Hinge pin for the plastic track of a classroom robot: 82 in each robot, 246,000 a year.

Measure inward from the track's outer edge; the hinge is 23.2 mm wide. One link has bores of 1.25 mm. Its outermost wall reaches from 0 to 1.4 mm and has a small lead-in. The next link's parts lie between that link's walls, with bores of 1.4 mm, and must swing freely about the pin.

A blocked track pulls with 27 N across the hinge. The pin must not wander out while running, yet a pupil must be able to push any one of them out with simple hand tools and put it back. From the track's outer edge to the limit of the robot's width there are about 10 mm. Floors are dry, but damp hands and mopped tiles happen.

A plain pin pressed along its whole length would hold, but pupils couldn't push it out. I let one short place grip. The shank is 1.2 mm, free in both bores. Just under the head is a knurled neck, 1.3 mm across and 1.4 long, exactly as long as the link's outermost wall. It bites into the 1.25 mm bore with an estimated 30 N, still to be tested.

A head 2 mm across and 0.6 high stops the pin at the right depth and shows which end to push toward. The far end tapers over 0.5 mm to find its way through the hinge, and finishes flush at 23.2.

Strength is no issue: 27 N over two sections of 1.13 mm² is 12 MPa in shear. Stainless 304 wire doesn't rust in the hinge. At a quarter of a million a year the pins are cold-headed, then knurled.

The model, in OpenSCAD:

```openscad
// Track pin.

$fn = 96;

// shank
pin_d = 1.2;
pin_l = 23.2;
pin_head_d = 2.0;
pin_head_h = 0.6;

// knurled; it alone grips, with about 30 N, so any pin opens the track
pin_neck_d = 1.3;
pin_neck_l = 1.4;

// Radius and height, from the pointed tip to the head.
pin_profile = [
    [0, -pin_l],
    [pin_d / 2 - 0.2, -pin_l],
    [pin_d / 2, 0.5 - pin_l],
    [pin_d / 2, -pin_neck_l],
    [pin_neck_d / 2, 0.15 - pin_neck_l],
    [pin_neck_d / 2, 0],
    [pin_head_d / 2, 0],
    [pin_head_d / 2, pin_head_h - 0.25],
    [pin_head_d / 2 - 0.25, pin_head_h],
    [0, pin_head_h]
];

module pin() {
    rotate_extrude()
        polygon(pin_profile);
}

pin();
```
